At each end of a small aeroplane's tailplane the elevator's end needs guarding against knocks in the field. The piece that does this is glued to the tailplane's end face, which is 64.6 mm long and 8 mm thick. Take the rear corner of that face as datum. The tailplane's front edge is rounded by 3 mm top and bottom, sweeps back at 8.5° and should carry on smoothly over the piece. The elevator ends 1.5 mm inboard of the face, reaches 40.5 mm behind the datum and swings 20° up and down. Allow for a 20 N knock, up or down, on the free rear end. Weight matters, as it sits at the tail. With two on each aeroplane, 120 are needed a year.

The free part beside the elevator decides the grain. A 20 N knock at 40 mm gives 0.8 N m, and on a section 17.5 mm wide and 8 mm thick that is 4.3 MPa. Cedar carries this easily along the grain but would split across it. So the piece is a strip of its own with the grain running fore and aft, routed from 8 mm cedar to match the tailplane.

It reaches 40.5 mm behind the datum, level with the elevator's rear edge, so a knock from outside meets the strip first. The inner face is straight and square, for the full glue length and an even gap to the elevator. The front edge continues the sweep and turns into the outer edge with a 6 mm corner. Both are rounded by 3 mm top and bottom, and the rear end stays square.

CAD program (build123d, mm):

```python
"""Tail tip. A strip of its own, so that its grain runs along the chord beside the elevator.

Drawn for the right-hand end; turned over, it fits the left. X points outboard, Y forward, and z = 0 is the middle of the thickness.
The origin lies on the aeroplane's centre line; the datum, the rear corner of the tailplane's end face, is at x = 334.5, y = -757."""

from math import atan2, tan
from build123d import *

GLUE = 0.1
TAIL_Y = -757
FLAP_GAP = 0.5
END_GAP = 1.5
TAIL_T = 8
TAIL_ROUND = 3
TAIL_CORNER = 6
TAIL_FLAP = 40
TAILPLANE_HALF = 352
TAILPLANE_FLAT = 25
TAILPLANE_ROOT_Y, TAILPLANE_TIP_Y = -646, -695
ELEVATOR_Y = TAIL_Y - FLAP_GAP
ELEVATOR_HALF = 333


def run(corners, inset=0.0, longer=0.0):
    """The stretches (start, point on the arc or None, end) of a line through rounded corners, moved to its left by inset."""
    points = [Vector(c[0], c[1]) for c in corners]
    ways = [(b - a).normalized() for a, b in zip(points, points[1:])]
    lefts = [Vector(-way.Y, way.X) for way in ways]
    here, stretches = points[0] - ways[0] * longer + lefts[0] * inset, []
    for k in range(1, len(points) - 1):
        turn, radius = atan2(ways[k - 1].cross(ways[k]).Z, ways[k - 1].dot(ways[k])), corners[k][2]
        reach, hand = radius * abs(tan(turn / 2)), 1 if turn > 0 else -1
        start = points[k] - ways[k - 1] * reach + lefts[k - 1] * inset
        end = points[k] + ways[k] * reach + lefts[k] * inset
        centre = start + lefts[k - 1] * (hand * radius - inset)
        middle = centre + (points[k] - centre).normalized() * (radius - hand * inset)
        stretches += [(here, None, start), (start, middle, end)]
        here = end
    return stretches + [(here, None, points[-1] + ways[-1] * longer + lefts[-1] * inset)]


def edges_of(stretches):
    return [Edge.make_three_point_arc(a, middle, b) if middle else Edge.make_line(a, b) for a, middle, b in stretches]


def enclosed(*runs):
    """The face inside runs that follow each other, their ends joined by straights."""
    links = [(one[-1][2], None, other[0][0]) for one, other in zip(runs, runs[1:] + runs[:1])]
    face = Face(Wire(edges_of([s for one, link in zip(runs, links) for s in (*one, link)])))
    return face if face.normal_at().Z > 0 else -face


TIP_X, TIP_END = ELEVATOR_HALF + END_GAP, ELEVATOR_Y - TAIL_FLAP
TIP_START = TAILPLANE_TIP_Y + (TAILPLANE_HALF - TIP_X) * (TAILPLANE_ROOT_Y - TAILPLANE_TIP_Y) / (TAILPLANE_HALF - TAILPLANE_FLAT)
TIP_RIM = ((TAILPLANE_HALF, TIP_END), (TAILPLANE_HALF, TAILPLANE_TIP_Y, TAIL_CORNER), (TIP_X, TIP_START))
TIP_REAR = ((TIP_X, TAIL_Y), (TIP_X, TIP_END))
rounded = TIP_RIM
square = TIP_REAR

with BuildPart() as part:
    with BuildSketch():
        add(enclosed(run(rounded), [(Vector(a), None, Vector(b)) for a, b in zip(square, square[1:])]))
    extrude(amount=TAIL_T / 2, both=True)
    rim = Wire(edges_of(run(rounded)))
    fillet([e for e in part.edges().filter_by(Plane.XY) if rim.distance_to(Vector(e.center().X, e.center().Y)) < GLUE], TAIL_ROUND)

result = part.part
```
